- Push button for an amplifier's tone, loudness and cartridge switches. The user must see and feel whether it is in or out.
- Datum: the switch's axis, at the front panel's face (mm).
- Switch stem: 2.8 square, 6 long, starting at a 4.5 square shoulder 8 behind the datum.
- Stroke 3; it latches 2 in.
- Panel: 2.5 thick; upright opening 6 × 17 with corner radii of 1.8. The button must not rub in it.
- Pressed with up to 30 N, often off-centre. It is pushed on once, without glue.
- Three in each amplifier, so 60,000 a year.

At rest the face stands 4 before the panel, latched 2, and at full stroke still 1, so a finger never has to follow it into the opening. That makes the button 12 long. Its section is 5 × 16 at the back, which leaves about 0.5 along the sides and 0.4 at the opening's rounded corners.

It is moulded in ABS. The socket is 2.9 square and has four small ribs, each of which overlaps the stem by 0.11. They are flattened as the stem goes in and take up the scatter of both parts. The ribs start 3.2 deep, so the stem is guided before it is gripped.

Pressing forces go into the stem's shoulder: 30 / (4.5² − 2.9²) = 2.5 MPa.

Pockets on both sides of the socket keep the walls between about 1 and 1.6, so that the face does not sink.

The part in CadQuery (millimetres):

```python
"""Small button.

z = 0 is its back face, on the stem's shoulder 8 behind the panel's face, and z points toward the user.
The long side lies along X here and stands upright in the panel.
"""

import cadquery as cq

BUTTON = (5, 16)
BUTTON_H = 12
WALL = 1.6
DRAFT = 0.5
PLAY = 0.1
RIB_R = 0.5
CRUSH = 0.11
STEM = 2.8


def block(size, z0, z1, at=(0, 0), r=0.5, draft=DRAFT):
    """A drafted block with round corners, of that size at z0."""
    return (
        cq.Workplane("XY", origin=(at[0], at[1], z0))
        .rect(*size)
        .extrude(z1 - z0, taper=draft)
        .edges("not #Z")
        .fillet(r)
    )


def stem_socket(body, stem, length, start):
    """A square socket with four ribs from start inward, which the stem flattens as it goes in."""
    socket = cq.Workplane("XY").rect(stem + PLAY, stem + PLAY).extrude(length)
    rib = (
        cq.Workplane("XZ")
        .polyline([
            (0, start),
            (RIB_R - 0.2, start),
            (RIB_R, start + 1),
            (RIB_R, length),
            (0, length),
        ])
        .close()
        .revolve(360, (0, 0, 0), (0, 1, 0))
    )
    ribs = (
        cq.Workplane("XY")
        .polarArray(stem / 2 + RIB_R - CRUSH, 0, 360, 4)
        .eachpoint(lambda loc: rib.val().moved(loc))
    )
    return body.cut(socket).union(ribs)


size = BUTTON

long, short = max(size), min(size)
pocket = ((long - STEM) / 2 - 2.4, short - 2.4)

part = block((long, short), 0, BUTTON_H, r=1).faces(">Z").edges().chamfer(0.5)
for s in (-1, 1):
    part = part.cut(block(pocket, 0, BUTTON_H - WALL, (s * (long + STEM) / 4, 0)))
part = stem_socket(part, STEM, 6.5, 3.2)
part = part.cut(block((STEM - 0.4, STEM - 0.4), 6.5, BUTTON_H - WALL))

result = part
```
